- The skeleton inside a robot's charging dock: it takes the robot's push and carries contacts and circuit board. 200 a year.
- Datum: the dock's middle and the floor; +y toward the wall.
- Foot plate: top at 7 mm, M4 threads at (±45, −26). A charger 70 mm high stands on it from y = −14 on.
- Contact panel: 110 × 90 mm, centred 130 mm up, back at y = −41, M4 screws 90 × 70 mm apart. Its terminals need the space behind.
- Board: 110 × 60 mm, faces the wall, centred 200 mm up, M3 posts 98 × 48 mm apart. Its screws are driven from the wall side.
- Case: inner back at y = 51, top panel's underside at 257 mm. Two M4 studs of wall buffers come through the back at x = ±22, 200 mm up.
- Push: 180 N, half at 108 mm and half at 132 mm, the most that the tyres grip.

The push has to travel from the contacts to the foot and to the wall buffers. One strip of 3 mm steel, 130 mm wide, does that with three bends: a foot, an upright web at y = −41, a top, and a tab that comes down behind the case's back.

At worst, with the top held firmly by the case, the web acts as a beam 250 mm long between foot and top. The upper row of bumpers gives the largest moment, 81.4 × 125 = 10,200 N mm. There the opening for the terminals, 74 mm wide, leaves 56 mm of steel, or 56 × 3² / 6 = 84 mm³. That makes 121 MPa, and about the same beside the lower nut holes, below the 140 MPa that this steel yields at least.

The buffers sit 57 mm below the top, on the tab. The middle of the push is 113 mm above the foot plate and the buffers are 193 mm above it, so without the case's help they take 180 × 113 / 193 = 105 N. The tab's bend then bears 105 × 57 = 6,000 N mm on 64 mm of steel, or 96 mm³. That makes 63 MPa, and the web bears less than above.

The foot is 24 mm long and ends 3 mm before the charger. The tab is only 64 mm wide, so that a screwdriver passes it to the board's screws, 98 mm apart.

Clinch nuts in web and tab take the panel's screws and the buffers' studs, so no nut has to be held behind them once the case is on.

The model, in CadQuery:

```python
"""Dock frame."""

import cadquery as cq

CLEAR = {3: 3.4, 4: 4.5, 5: 5.5, 6: 6.6}
CLINCH_HOLE = {3: 4.2, 4: 5.4, 6: 8.7}
STANDOFF_HOLE = 4.2
WALL = 3
STOUT_T = 3
PANEL_HOLES = (90, 70)
PANEL_Z = 130
PANEL_OPENING = (74, 72)
DOCK_HOLES = (98, 48)
DOCK_BOARD_Z = 200
DOCK_D = 108
DOCK_H = 260
DOCK_FOOT_Z, DOCK_FOOT_T, DOCK_FRAME_W, DOCK_FRAME_Y, DOCK_FRAME_FOOT = 3, 4, 130, -41, 24
DOCK_TOP_TAB_W = 64
DOCK_SCREW_X = 22
DOCK_SCREW_Z = (26, 200)
DOCK_BASE_SCREW = (45, -26)
DOCK_FLOOR = DOCK_FOOT_Z + DOCK_FOOT_T


def grid(across, along, x=0, y=0):
    """The four corners of a rectangle about (x, y)."""
    return [(x + i * across / 2, y + j * along / 2) for i in (1, -1) for j in (-1, 1)]


def front(y=0, z=0):
    """An upright plane seen from the front: x to the right, y up."""
    return cq.Workplane("XZ", origin=(0, y, z))


DOCK_BASE_SCREWS = [(s * DOCK_BASE_SCREW[0], DOCK_BASE_SCREW[1]) for s in (1, -1)]
DOCK_SCREWS = [(s * DOCK_SCREW_X, z) for z in DOCK_SCREW_Z for s in (1, -1)]


def panel_cutout():
    """What a bracket needs behind a contact panel: an opening, and holes for four clinch nuts."""
    return (
        cq.Sketch()
        .rect(*PANEL_OPENING)
        .vertices()
        .fillet(5)
        .reset()
        .push(grid(*PANEL_HOLES))
        .circle(CLINCH_HOLE[4] / 2)
        .reset()
    )


y, back, top = DOCK_FRAME_Y, DOCK_D / 2 - WALL, DOCK_H - WALL
t = STOUT_T
r = 2 * t  # outside radius of the bends
tab_end = DOCK_SCREW_Z[1] - 9

frame = (
    cq.Workplane("YZ")
    .moveTo(back, tab_end)
    .lineTo(back, top - r)
    .tangentArcPoint((-r, r))
    .lineTo(y + r, top)
    .tangentArcPoint((-r, -r))
    .lineTo(y, DOCK_FLOOR + r)
    .tangentArcPoint((r, -r))
    .lineTo(y + DOCK_FRAME_FOOT, DOCK_FLOOR)
    .line(0, t)
    .lineTo(y + r, DOCK_FLOOR + t)
    .tangentArcPoint((-t, t))
    .lineTo(y + t, top - r)
    .tangentArcPoint((t, t))
    .lineTo(back - r, top - t)
    .tangentArcPoint((t, -t))
    .lineTo(back - t, tab_end)
    .close()
    .extrude(DOCK_FRAME_W / 2, both=True)
)

# the tab is narrow, to let a driver reach the board's screws
frame = frame.cut(
    cq.Workplane(origin=(0, back, top))
    .pushPoints([(s * DOCK_FRAME_W / 2, 0) for s in (1, -1)])
    .box(DOCK_FRAME_W - DOCK_TOP_TAB_W, 8 * STOUT_T, DOCK_H)
)

frame = frame.cut(front(y, PANEL_Z).placeSketch(panel_cutout()).extrude(2 * STOUT_T, both=True))
frame = frame.cut(
    front(y)
    .pushPoints(grid(*DOCK_HOLES, 0, DOCK_BOARD_Z))
    .circle(STANDOFF_HOLE / 2)
    .extrude(2 * STOUT_T, both=True)
)
frame = frame.cut(
    cq.Workplane(origin=(0, 0, DOCK_FLOOR))
    .pushPoints(DOCK_BASE_SCREWS)
    .circle(CLEAR[4] / 2)
    .extrude(2 * STOUT_T, both=True)
)
frame = frame.cut(
    front(back)
    .pushPoints(DOCK_SCREWS[2:])
    .circle(CLINCH_HOLE[4] / 2)
    .extrude(2 * STOUT_T, both=True)
)

result = frame
```
